This housing holds the oil-bathed gears that swing a robot's lower arm; 1,200 a year. Datum: the arm's axis and its output shaft's end face; x rearward, y up, z outward, in mm.

- Output shaft: lip seal 80 × 100 × 7 from z 4, taper bearing 80 × 110 × 20 from z 12.
- Pinion bearings: 40 × 12 at (75.0, −75.0) from z 18; 35 × 11 at (140.8, −70.0) from z 52.
- Gears: radius 93.4 on the arm's axis, z 33 to 63; radius 54.8 on both pinion axes, z 66 to 82 on the first and 86 to 102 on the second; the motor's pinion, radius 14.3, at (135.8, −135.8) from z 85.
- A cover with the outer bearings meets it at z 105.
- It stands on a deck at y −247. The arm's hub turns at z 2.
- Motor cables cross it, dry, at (193.7, −193.7), through 25 mm.
- Two 20 mm stop pins for the arm stand inward at (±112, −4).
- A bracket at y 142 carries a 1 kN spring and lifts the robot.
- Peak torque: 800 Nm.

Grey iron holds the gear centres stiffly and damps noise. The case is sand-cast round one core and opens fully at z 105, so the gears and all three bearing seats are reached from that side. Two dowels in the joint place the cover's seats over these.

The wall is about 7 mm. The foot keeps 11 mm after milling and thickens where its four M10 screws are tapped 20 mm deep. The layshaft's bearing stands on a tall boss, because its gears lie further out than the main gear.

The back ends at z 4, which leaves 2 mm to the turning hub. Solid iron surrounds the 25 mm cable tunnel, so no oil reaches the cables. Bosses inside give each stop pin a 40 mm deep bore. A thickened pad on top takes the bracket's two M8 screws.

Two M12 drains open through the back wall, and a small M6 thread near the top takes a breather. The drain plugs seal by a ring under the head. On the raw cast back oil could weep past that ring, so each drain has a milled face 20 mm across and 1 mm deep.

The model, in FreeCAD:

```python
"""Arm gear case."""

import math
import FreeCAD as App
import Part
from FreeCAD import Vector


def polar(radius, angle, centre=(0, 0)):
    return (centre[0] + radius * math.cos(math.radians(angle)), centre[1] + radius * math.sin(math.radians(angle)))


def corners(x, y, centre=(0, 0)):
    return [(centre[0] + i * x, centre[1] + j * y) for i, j in ((1, 1), (-1, 1), (-1, -1), (1, -1))]


def heading(a, b):
    return math.degrees(math.atan2(b[1] - a[1], b[0] - a[0]))


def apart(module, teeth_a, teeth_b):
    """The centre distance of two spur gears."""
    return module * (teeth_a + teeth_b) / 2


def between(a, to_a, b, to_b, side):
    """The point at the given distances from a and b, left (1) or right (-1) of the line from a to b."""
    span = math.dist(a, b)
    return polar(to_a, heading(a, b) + side * math.degrees(math.acos((to_a**2 + span**2 - to_b**2) / (2 * to_a * span))), a)


def above(z):
    return App.Placement(Vector(0, 0, z), App.Rotation())


def below(z):
    """A face that looks down; its y is the piece's -y."""
    return App.Placement(Vector(0, 0, z), App.Rotation(Vector(1, 0, 0), 180))


def flank(y):
    """A side face at y that looks away from the middle; its y is the piece's z where y is negative, and -z where y is positive."""
    return App.Placement(Vector(0, y, 0), App.Rotation(Vector(1, 0, 0), -math.copysign(90, y)))


def flipped(points):
    return [(p[0], -p[1], *p[2:]) for p in points]


def rounded(points, radius):
    return [(x, y, radius) for x, y in points]


def draft(height):
    return abs(height) * math.tan(math.radians(DRAFT))


PITCH = {6: 1, 8: 1.25, 10: 1.5, 12: 1.75}
TAP_DRILL = {6: 5, 8: 6.8, 10: 8.5, 12: 10.2}
DRAFT = 1.5
LEAD_IN = 0.4
EDGE_BREAK = 0.8
BREAK_DEPTH = 1.5
STOCK = 3  # on the machined faces of castings
SHOULDER_AHEAD, SHOULDER_H = 150, 475
BEARINGS = {"NJ202": (15, 35, 11), "NJ203": (17, 40, 12)}  # bore, outside, width
OUTPUT_SEAL_D = 100
LAST_STAGE, LAY_STAGE = apart(2, 92, 14), apart(1.5, 71, 17)
OUTPUT_BOSS = 30
LAY_BOSS = 63
JOINT = 105
COVER_TOP = 123
OUTPUT_BEARING = "NJ203"
LAY_BEARING = "NJ202"
POWER_SOCKET = (82, -12)
WAIST_AT = 105  # height of the waist shaft's end face above the pedestal, from which the deck's height is reckoned
DECK_TOP = WAIST_AT + COVER_TOP
CASE_FOOT_X, CASE_FOOT_Y, CASE_DOWEL_Y = (-82, 35), (88, 128), 108

HUB_Y, CASE_BACK, CASE_FLOOR, CASE_WALL = 60, 4, 12, 7
CASE_FOOT = DECK_TOP - SHOULDER_H
CASE = [(0, 0, 138), (-108, -244, -120), (37, CASE_FOOT + 14, 19), (203, CASE_FOOT + 14, 19), (152, -78, 70)]
CASE_CORE = [(x, y + 9 * (k in (2, 3)), r) for k, (x, y, r) in enumerate(CASE)]  # raised at the foot, whose wall is 11 after milling
TRAIN_ANGLE = -45
CASE_OUTPUT, CASE_MOTOR = polar(LAST_STAGE, TRAIN_ANGLE), polar(192, TRAIN_ANGLE)
CASE_LAY = between(CASE_OUTPUT, LAY_STAGE, CASE_MOTOR, LAY_STAGE, 1)
TUNNEL, TUNNEL_D = polar(POWER_SOCKET[0], TRAIN_ANGLE, CASE_MOTOR), 25  # the motor's cables pass through the case
RIM_ANGLES = (50, 90, 130, 172, 214)
RIM_BOLTS = [polar(125, a) for a in RIM_ANGLES] + [(130, 33), (209, -101), (150, -233), (48, -231), (-1, -165)]
RIM_DOWELS = [polar(125, 151), (118, -233)]
CASE_DRAINS = [(95, -224), (-76, -44)]
ARM_STOPS = [(-112, -4), (112, -4)]
STOP_BOSS = 54
LUG_PAD, LUG_BOLTS, BREATHER_AT = 142, [(-16, 97), (16, 97)], 63
LUG_LAND = rounded([(-25.2, 57), (25.2, 57), (26.6, JOINT - 3), (-26.6, JOINT - 3)], 3)
CASE_MIDDLE = (40, -80)


def outline(discs, z, inset=0.0):
    """A closed line drawn anticlockwise round discs (x, y, radius); a negative radius is a hollow corner."""
    discs = [(x, y, r - inset) for x, y, r in discs]
    pairs = list(zip(discs, discs[1:] + discs[:1]))
    normals = [heading(a, b) - math.degrees(math.acos((a[2] - b[2]) / math.dist(a[:2], b[:2]))) for a, b in pairs]
    edges = []
    for k, (a, b) in enumerate(pairs):
        sweep_angle = (normals[k] - normals[k - 1]) % 360 - 360 * (a[2] < 0)
        arc = [Vector(*polar(a[2], normals[k - 1] + sweep_angle * f, a), z) for f in (0, 0.5, 1)]
        edges.append(Part.Arc(*arc).toShape())
        edges.append(Part.LineSegment(Vector(*polar(a[2], normals[k], a), z), Vector(*polar(b[2], normals[k], b), z)).toShape())
    return Part.Wire(edges)


def stack(discs, levels):
    """A body on one outline, through levels of (height, inset)."""
    return Part.makeLoft([outline(discs, z, inset) for z, inset in levels], True, True)


def drafted(discs, root, tip, inset=0.0, edge=0.0):
    """A body that narrows by the draft from root to tip, where its edge may be rounded."""
    body = stack(discs, [(root, inset), (tip, inset + draft(tip - root))])
    rim = [e for e in body.Edges if abs(e.CenterOfMass.z - tip) < 1e-4]
    return body.makeFillet(edge, rim) if edge else body


def spun(points):
    """A body of revolution about z, from points (radius, z)."""
    profile = Part.makePolygon([Vector(r, 0, z) for r, z in points + points[:1]])
    return Part.Face(profile).revolve(Vector(0, 0, 0), Vector(0, 0, 1), 360)


def bosses(points, d, root, tip, edge=0.0):
    """Drafted round bosses, d across at the tip, with their seams turned outwards into the wall."""
    back = math.copysign(edge, root - tip)
    end = [(d / 2, tip + back), (d / 2 - edge, tip)] if edge else [(d / 2, tip)]
    boss = spun([(0, root), (d / 2 + draft(tip - root), root), *end, (0, tip)])
    places = [App.Placement(Vector(*p, 0), App.Rotation(Vector(0, 0, 1), heading(CASE_MIDDLE, p))) for p in points]
    return [boss.transformed(place.toMatrix()) for place in places]


def holes(kind, d, depth, plane, points=((0, 0),)):
    """Tools for a drill, dimple, tap, ream, seat, bore, pocket or sink, down from the plane."""
    r, point = d / 2, math.tan(math.radians(31 if kind == "dimple" else 20))
    if kind == "tap":
        core = TAP_DRILL[d] / 2
        pilot_depth = depth + 3 * PITCH[d]
        side = [(r, -depth), (core, -depth), (core, -pilot_depth), (0, -pilot_depth - core * point)]
    elif kind == "ream":
        side = [(r, -depth), (r - 0.1, -depth), (r - 0.1, -depth - 1), (0, -depth - 1 - (r - 0.1) * point)]
    elif kind in ("drill", "dimple"):
        side = [(r, -depth), (0, -depth - r * point)]
    elif kind == "sink":
        side = [(0, -r)]
    else:
        side = [(r, -depth), (0, -depth)]
    mouth = [(r + LEAD_IN, 0), (r, -LEAD_IN)] if kind in ("seat", "ream") else [(r, 0)]
    tool = spun([(0, 0), *mouth, *side])
    return [tool.transformed((plane * App.Placement(Vector(x, y, 0), App.Rotation())).toMatrix()) for x, y in points]


def flat(plane, height):
    """A milled floor: all that stands above it."""
    return [Part.makeBox(1800, 1800, height + 0.5, Vector(-900, -900, 0)).transformed(plane.toMatrix())]


def edge_break(plane, discs):
    """A chamfer, milled round the outline of a face."""
    tip = EDGE_BREAK - BREAK_DEPTH
    outer, inner = (stack(discs, [(-BREAK_DEPTH, foot), (1, foot + side * (BREAK_DEPTH + 1))]) for side, foot in ((-1, tip - 0.1), (1, tip)))
    return [outer.cut(inner).transformed(plane.toMatrix())]


def mark(at, out):
    """A calibration dimple. Two of them stand in line across a joint at its zero, which tells the controller the motor's turn"""
    return holes("dimple", 3, 1.5, App.Placement(Vector(*at), App.Rotation(Vector(0, 0, 1), Vector(*out))))


def blind_seats(name, plane, points):
    """Seats for a bearing, their floors relieved for the inner ring."""
    bore, outside, width = BEARINGS[name]
    return [holes("seat", outside, width, plane, points), holes("pocket", round(0.8 * outside), 1, plane * above(-width), points)]


def breather_tap():
    turn = App.Placement(Vector(0, 0, 0), App.Rotation(Vector(0, 0, 1), 118))
    wall = App.Placement(Vector(CASE[0][2] - draft(JOINT + STOCK - BREATHER_AT), 0, BREATHER_AT), App.Rotation(Vector(0, 1, 0), 90 + DRAFT))
    return holes("tap", 6, CASE_WALL + 0.5, turn * wall)


def case_cuts():
    foot, pad = flank(CASE_FOOT), flank(LUG_PAD)
    return [
        flat(above(JOINT), STOCK),
        holes("tap", 8, 18, above(JOINT), RIM_BOLTS),
        holes("ream", 8, 10, above(JOINT), RIM_DOWELS),
        holes("seat", 110, OUTPUT_BOSS - CASE_FLOOR, above(OUTPUT_BOSS)),
        holes("bore", OUTPUT_SEAL_D, CASE_FLOOR - CASE_BACK + 0.5, above(CASE_FLOOR)),
        *blind_seats(OUTPUT_BEARING, above(OUTPUT_BOSS), [CASE_OUTPUT]),
        *blind_seats(LAY_BEARING, above(LAY_BOSS), [CASE_LAY]),
        flat(foot, 5),
        holes("tap", 10, 20, foot, [(x + SHOULDER_AHEAD, y - HUB_Y) for x in CASE_FOOT_X for y in CASE_FOOT_Y]),
        holes("ream", 8, 11, foot, [(x + SHOULDER_AHEAD, CASE_DOWEL_Y - HUB_Y) for x in CASE_FOOT_X]),
        flat(pad, 5),
        holes("tap", 8, 16, pad, flipped(LUG_BOLTS)),
        edge_break(pad, flipped(LUG_LAND)[::-1]),
        holes("drill", TUNNEL_D, JOINT - CASE_BACK, below(CASE_BACK), flipped([TUNNEL])),
        holes("sink", TUNNEL_D + 2 * EDGE_BREAK, 0, below(CASE_BACK), flipped([TUNNEL])),
        holes("pocket", 20, 1, below(CASE_BACK), flipped(CASE_DRAINS)),  # faces for the sealing rings of the drain plugs
        holes("tap", 12, CASE_FLOOR - CASE_BACK - 1, below(CASE_BACK + 1), flipped(CASE_DRAINS)),
        breather_tap(),
        holes("bore", 20, 40, below(CASE_BACK), flipped(ARM_STOPS)),
        mark((*polar(135.8, 105), 24), (*polar(1, 105), 0)),
    ]


def case_room():
    """The oil space with its bosses."""
    top = JOINT + STOCK
    room = drafted(CASE_CORE, top, CASE_FLOOR, CASE_WALL, edge=5)
    room = room.cut(bosses(RIM_BOLTS + RIM_DOWELS, 18, CASE_FLOOR - 1, top + 1))
    room = room.cut(drafted([(0, 0, 65), (*CASE_OUTPUT, 31)], CASE_FLOOR, OUTPUT_BOSS, edge=3))
    room = room.cut(bosses([CASE_LAY], 54, CASE_FLOOR, LAY_BOSS, edge=2))
    room = room.cut(drafted([(*TUNNEL, 22), (186, CASE_FOOT, 14), (222, CASE_FOOT, 14), (222, -196, 14)], CASE_FLOOR, top))
    room = room.cut(drafted([(CASE_FOOT_X[0] + SHOULDER_AHEAD, CASE_FOOT + y, 13) for y in (0, 20)], CASE_FLOOR, 84))
    room = room.cut(drafted(rounded([(-16, 128), (16, 128)], 14), CASE_FLOOR, top))
    room = room.cut([drafted([(x, y, 15), (1.2 * x, y, 18)], CASE_FLOOR - 1, STOP_BOSS, edge=2) for x, y in ARM_STOPS])
    return room.fuse(bosses([(0, 0)], 91, OUTPUT_BOSS, -16) + bosses([CASE_LAY], 24, LAY_BOSS, CASE_FLOOR + 4, edge=3))


def case_skin():
    case = drafted(CASE, JOINT + STOCK, CASE_BACK, edge=12)
    lug = drafted(rounded(corners(24, 6, (0, LUG_PAD - 8)), 6), JOINT + STOCK, 54, edge=3)
    return case.fuse(lug).removeSplitter()


result = case_skin().cut(case_room())
for tools in case_cuts():
    result = result.cut(tools)

Part.show(result)
```
